Between a gripper's cylinder and its greased jaws stands an aluminium wall 5 mm thick with a 10 H7 hole; the part wanted here goes into that hole, guides a chromed 6 mm rod (5.94 mm before chroming, about 5.96 mm after) over its 10 mm stroke and seals it against 8 bar. Taking the cylinder side of the wall as datum, the piston's 12 mm hub must be stopped 8.4 mm above it, a coil spring of 14.4 mm inside and 17.8 mm outside diameter stands around the part in an 18.4 mm recess, and the jaws slide directly under the wall. The seal is a 6 × 9 × 2.2 mm lip ring with its lips toward the cylinder, the rod can press sideways with about 960 N, and 1,500 pieces are needed a year.

Phosphor bronze runs well on chrome with grease and can be turned complete with seat, guide and seal groove in one chucking, which keeps them concentric.

The guide is 9.6 mm long, 1.6 rod diameters: 960 N over 9.6 × 6 mm is 17 MPa. To find that length the bore uses nearly the whole wall and part of the collar above it. The spigot is 10.03 mm for a press fit and ends 0.1 mm short of the jaws. Pressing it in closes the 6 H7 bore by about 0.01 mm, and the chromed rod keeps about 0.03 mm of play.

The 13.5 mm collar rests on the wall, so air and piston push the bush home, never out. It stands inside the spring with 0.45 mm of room all round, and its top is the piston's stop at 8.4 mm. The recess centres the spring, with 0.3 mm of room.

The seal sits in a 9 × 2.4 mm groove behind a bead of 8.4 mm. A 20° mouth lets it be pushed straight in.

The model, in FreeCAD:

```python
"""Guide bush."""

import math
import FreeCAD as App
import Part
from FreeCAD import Vector

HEIGHT = 56.5
EDGE_BREAK = 0.2
LEAD_IN = 0.3
SEAL_ANGLE = 20  # of every cone that a seal is pushed over
CHANNEL_H = 17.6
FLOOR_DEPTH = HEIGHT - CHANNEL_H
SPRING_SEAT_DEPTH = 33.9
BUSH_SEAT_D = 10  # H7
GUIDE_BORE, BUSH_TIGHT = 6, 0.03  # H7
BUSH_D, BUSH_H = 13.5, 8.4  # it stands clear inside the spring, and its top stops the piston
BUSH_SPIGOT = FLOOR_DEPTH - SPRING_SEAT_DEPTH - 0.1  # just short of the jaws
GLAND_D, GLAND_W = 9, 2.4  # groove of the rod seal
BEAD_D, BEAD_MOUTH_D, BEAD_H = 8.4, 9.1, 1.3  # the seal is pushed straight past this bead
GLAND_AT = BUSH_H - BEAD_H - GLAND_W


def cone_length(wide, narrow):
    """Of a cone from one diameter to the other, for a seal or for the spigot's lead-in."""
    return (wide - narrow) / 2 / math.tan(math.radians(SEAL_ANGLE))


seat, cone = BUSH_SEAT_D + BUSH_TIGHT, cone_length(2 * EDGE_BREAK, 0)

# half section as (radius, z), up the outside
profile = [
    (seat / 2 - EDGE_BREAK, -BUSH_SPIGOT),
    (seat / 2, cone - BUSH_SPIGOT),
    (seat / 2, 0),
    (BUSH_D / 2, 0),
    (BUSH_D / 2, BUSH_H - LEAD_IN),
    (BUSH_D / 2 - LEAD_IN, BUSH_H),
    # bead, the rod seal's groove and the guide
    (BEAD_MOUTH_D / 2, BUSH_H),
    (BEAD_D / 2, BUSH_H - cone_length(BEAD_MOUTH_D, BEAD_D)),
    (BEAD_D / 2, BUSH_H - BEAD_H),
    (GLAND_D / 2, BUSH_H - BEAD_H),
    (GLAND_D / 2, GLAND_AT),
    (GUIDE_BORE / 2, GLAND_AT),
    (GUIDE_BORE / 2, EDGE_BREAK - BUSH_SPIGOT),
    (GUIDE_BORE / 2 + EDGE_BREAK, -BUSH_SPIGOT),
]
points = [Vector(r, 0, z) for r, z in profile]
section = Part.Face(Part.makePolygon(points + points[:1]))
bush = section.revolve(Vector(0, 0, 0), Vector(0, 0, 1), 360)

result = bush
Part.show(result)
```
